Behind each goal of a tabletop foosball game is a closed box that catches the ball, and this part is its flat lid. It spans 267 mm between the side panels. Measured from the goal wall's field-side face, the lid's outer face runs 23.9 mm back to a sloping board that leans 20 degrees from the vertical. Goal wall and sloping board are both 4 mm thick and foil-faced, and no raw edge may show. Under each end of the lid a block offers a glue face 19 mm long. A score counter stands on top, on two pegs just under 4 mm thick, 9.5 mm from the datum face and 57 mm to each side of the middle. A finger may press down there with 10 N. Indoor use; 100,000 a year.

Two visible corners have to close without an edge showing, so the lid is a strip of the same 4 mm foil-faced MDF, mitred on both long edges. Each mitre takes half the turn between the boards: 45 degrees at the vertical goal wall and 35 degrees at the sloping board. The section is constant, so the strip is simply sawn.

Two 4 mm holes go right through for the counter's pegs, drilled in a jig. The pegs are slightly thinner, which leaves room for glue.

Between the blocks the lid spans 229 mm. A 10 N push at mid-span gives about 10 MPa (572 N mm / 55 mm³), even without help from the boards glued along its edges. MDF bears that.

CAD program (OpenSCAD, mm):

```openscad
// Cover top. Outer face up at z = 0; y runs from the edge at the sloping board (y = 0) to the goal wall's field-side face (y = COVER_W).

$fn = 96;

LENGTH = 485;
WIDTH = 285;
SIDE = 9;
BAND = 1;
INSIDE = WIDTH - 2 * SIDE;
BOARD = 4;   // board thickness
TOP = 82.5;  // height of the cover
END_Y = LENGTH / 2 - BAND;
GOAL_Y = 209;
CREASE_Z = 59;
SLOPE = 20;
COVER_Y = END_Y - (TOP - CREASE_Z) * tan(SLOPE);
COVER_W = COVER_Y - GOAL_Y;
COVER_MITRE = (90 - SLOPE) / 2;
WALL_MITRE = 45;
SCORE_Y = 218.5;
PEG_X = 57;
PEG_HOLE = 4;
PEG_HOLES = [for (s = [-1, 1]) [s * PEG_X, COVER_Y - SCORE_Y]];
EPS = 0.01;

function slant(length, angle) = length * tan(angle);

// A board of the end box: outer face at z = 0, from y = 0 to its width.
module board(width, first_mitre, second_mitre) {
    rotate([90, 0, 90])
        linear_extrude(height = INSIDE, center = true)
            polygon([
                [0, 0],
                [slant(BOARD, first_mitre), -BOARD],
                [width - slant(BOARD, second_mitre), -BOARD],
                [width, 0]
            ]);
}

module cover() {
    difference() {
        board(COVER_W, COVER_MITRE, WALL_MITRE);
        for (p = PEG_HOLES)
            translate([p[0], p[1], -BOARD - EPS])
                cylinder(d = PEG_HOLE, h = BOARD + 2 * EPS);
    }
}

cover();
```
